A prosthetic hand needs a soft, non-slip face in its palm, where a handle of up to 2 kg lies and the fingers press it home. It gets wet and dirty, and the clinic should be able to change it without glue.

It lies in a recess 1 mm below the palm's curved skin. Places are measured from the middle of the hand's wrist face, with x toward the elbow. The recess's normal is square to x and leans 35° from straight out of the palm toward the little finger; y is square to both, toward the thumb. Seen along the recess's normal, the outline is a belt round these circles (x, y, radius in mm): (-17.6, 9.4, 6.3), (-46.2, 1.4, 6.3), (-45, -22, 7.9), (-46.3, -29.6, 3.7), (-19.2, -20, 3.3), with a hollow side of radius 29.7 about (14, -14).

Four 3 mm holes go through the floor, parallel to the normal, at (-19, 6), (-23, -15), (-44, -1) and (-44, -23). Each ends 1.8 mm below the shell's inner face and opens into room 5 mm across. At (-44, -23) the rib that carries the little finger's cord liner stands about 1.5 mm into this room, from the fingers' side. We build 300 hands a year.

Grip on wet handles calls for rubber, and silicone also stands washing. It is pressed in a mould whose core forms the back, the edge and the studs.

The pad follows the palm's skin and stands 0.5 mm above it, so a handle touches rubber before the hard shell. With the 1 mm recess that makes it 1.5 mm thick. Its outline is 0.3 mm inside the recess all round, about 41 by 48 mm, so the edge doesn't buckle when pressed.

Four 3 mm studs replace glue. Each ends in a cone that grows from 2.4 to 4.4 mm over 2.2 mm. The thin end finds the hole, the rubber squeezes through, and the 0.7 mm shoulder opens in the room behind. The same softness lets the barbs strip out of the mould's core.

The fourth stud stands at (-42, -23), 2 mm nearer the wrist than the brief's hole. At (-44, -23) its barb would run about 1 mm into the rib of the little finger's liner, and couldn't open fully on that side. The palm's designer is asked to move this hole and the room behind it by the same 2 mm, as the pad fits only then. The rib ends at x = -44.8 and the 5 mm room then begins at -44.5, so the whole room clears the rib by 0.3 mm.

CAD program (CadQuery, mm):

```python
"""Palm pad."""

import math
import cadquery as cq

HAND = [(-82, -40.5, 34.8, -26.4, 4.4, 5, 3.6, 1.9), (-68, -40.6, 35, -27.3, 5.4, 5, 3.6, 1.9), (-58, -39.7, 34.9, -27.5, 6.8, 4.6, 3.3, 1.8),
        (-48, -37.9, 34.5, -27, 9, 3.8, 3, 1.3), (-35, -33.6, 32.7, -25.8, 13.4, 3, 2.6, 0.3), (-20, -27.8, 27.6, -24.3, 19.6, 2.2, 2.2, 0),
        (-8, -24.4, 24.4, -23.7, 23, 2, 2, 0), (0, -23.8, 23.8, -23.8, 23.8, 2, 2, 0)]
FURROWS = [(-29, 10), (0, 9), (29, 10)]  # between the tendon ridges: angle from the middle of the back, width
HAND_WALL, ROOM_FROM = 2.4, -52
PAD = [(-17.6, 9.4, 6), (-46.2, 1.4, 6), (-45, -22, 7.6), (-46.3, -29.6, 3.4), (-19.2, -20, 3), (14, -14, -30)]  # corners, seen along the pad's normal
PAD_ROLL, PAD_SUNK, PAD_PROUD = 35, 1, 0.5
PAD_STUDS, STUD_D, STUD_BARB = [(-19, 6), (-23, -15), (-44, -1), (-42, -23)], 3, 0.7  # the last clears the rib of the little finger's liner


def polar(r, angle):
    return cq.Vector(r * math.cos(math.radians(angle)), r * math.sin(math.radians(angle)))


def belt(plane, *wheels):
    """The outline of a belt laid anticlockwise round circles (x, y, radius); a negative radius is a hollow."""
    runs = []
    for (x0, y0, r0), (x1, y1, r1) in zip(wheels, wheels[1:] + wheels[:1]):
        out = math.degrees(math.atan2(y1 - y0, x1 - x0) - math.acos((r0 - r1) / math.hypot(x1 - x0, y1 - y0)))
        runs.append((cq.Vector(x0, y0) + polar(r0, out), cq.Vector(x1, y1) + polar(r1, out)))
    outline = plane.moveTo(runs[0][0].x, runs[0][0].y)
    for (_, b), (c, _) in zip(runs, runs[1:] + runs[:1]):
        outline = outline.lineTo(b.x, b.y).tangentArcPoint((c.x, c.y), relative=False)
    return outline.close()


def row_at(rows, x):
    """The sizes at x, on curves that pass through the rows and never overshoot them."""
    rates = [[(v - u) / (b[0] - a[0]) for u, v in zip(a, b)] for a, b in zip(rows, rows[1:])]
    slopes = [rates[0], *([2 * p * q / (p + q) if p * q > 0 else 0 for p, q in zip(a, b)] for a, b in zip(rates, rates[1:])), rates[-1]]
    k = max([0, *(i for i, r in enumerate(rows[:-1]) if r[0] <= x)])
    h = rows[k + 1][0] - rows[k][0]
    t = (x - rows[k][0]) / h
    return [(1 + 2 * t) * (1 - t) ** 2 * a + t * (1 - t) ** 2 * h * p + t * t * (3 - 2 * t) * b + t * t * (t - 1) * h * q
            for a, b, p, q in zip(rows[k], rows[k + 1], slopes[k], slopes[k + 1])]


def on_skin(rows, x, angle, inset=0.0):
    """The point of a skin at x, at an angle from +Z toward -Y, set in by inset."""
    _, y0, y1, z0, z1, above, below, _ = row_at(rows, x)
    s, c = -math.sin(math.radians(angle)), math.cos(math.radians(angle))
    n = above if c > 0 else below
    full = (abs(s) ** n + abs(c) ** n) ** (-1 / n)
    return cq.Vector(x, (y0 + y1) / 2 + ((y1 - y0) / 2 - inset) * full * s, (z0 + z1) / 2 + ((z1 - z0) / 2 - inset) * full * c)


def skin(rows, stations, dent, points=24, start=180):
    """A smooth solid along X through sections at stations (x, inset)."""
    angles = [start + 360 * k / points for k in range(points)]
    sections = []
    for x, inset in stations:
        outline = [on_skin(rows, x, a, inset + dent(x, a % 360)) for a in angles]
        edge = cq.Edge.makeSpline(outline, periodic=True, parameters=list(range(points + 1)))
        sections.append(cq.Wire.assembleEdges([edge]))
    return cq.Solid.makeLoft(sections)


def steps(start, end, count, inset=0.0):
    return [(start + (end - start) * k / count, inset) for k in range(count + 1)]


def hand_skin(inset=0.0, start=HAND[0][0], end=0.0):
    """The hand's skin, rolled into the pad's frame."""
    def furrows(x, angle):
        return row_at(HAND, x)[7] * sum(math.exp(-((angle - 180 - a) / w) ** 2) for a, w in FURROWS)
    hand = skin(HAND, steps(start, end, 10, inset), furrows, 48)
    return cq.Workplane(obj=hand).rotate((0, 0, 0), (1, 0, 0), -PAD_ROLL)


def pad_studs():
    """Each stud's place in the pad's frame, where it leaves the inside of the palm's wall."""
    room = hand_skin(HAND_WALL, ROOM_FROM, 1).val()
    places = []
    for x, y in PAD_STUDS:
        inside = cq.Edge.makeLine(cq.Vector(x, y, 50), cq.Vector(x, y, 0)).intersect(room)
        places.append((x, y, max(v.Z for v in inside.Vertices())))
    return places


barb = (
    cq.Workplane("XZ")
    .polyline([(0, -4), (STUD_D / 2 - 0.3, -4), (STUD_D / 2 + STUD_BARB, -1.8), (STUD_D / 2, -1.8), (STUD_D / 2, 6), (0, 6)])
    .close()
    .revolve(360, (0, 0), (0, 1))
)

pad = belt(cq.Workplane("XY", origin=(0, 0, -4)), *PAD).extrude(44)
pad = pad.cut(hand_skin(PAD_SUNK))
for place in pad_studs():
    pad = pad.union(barb.translate(place))
pad = pad.intersect(hand_skin(-PAD_PROUD), clean=True)

result = pad
```
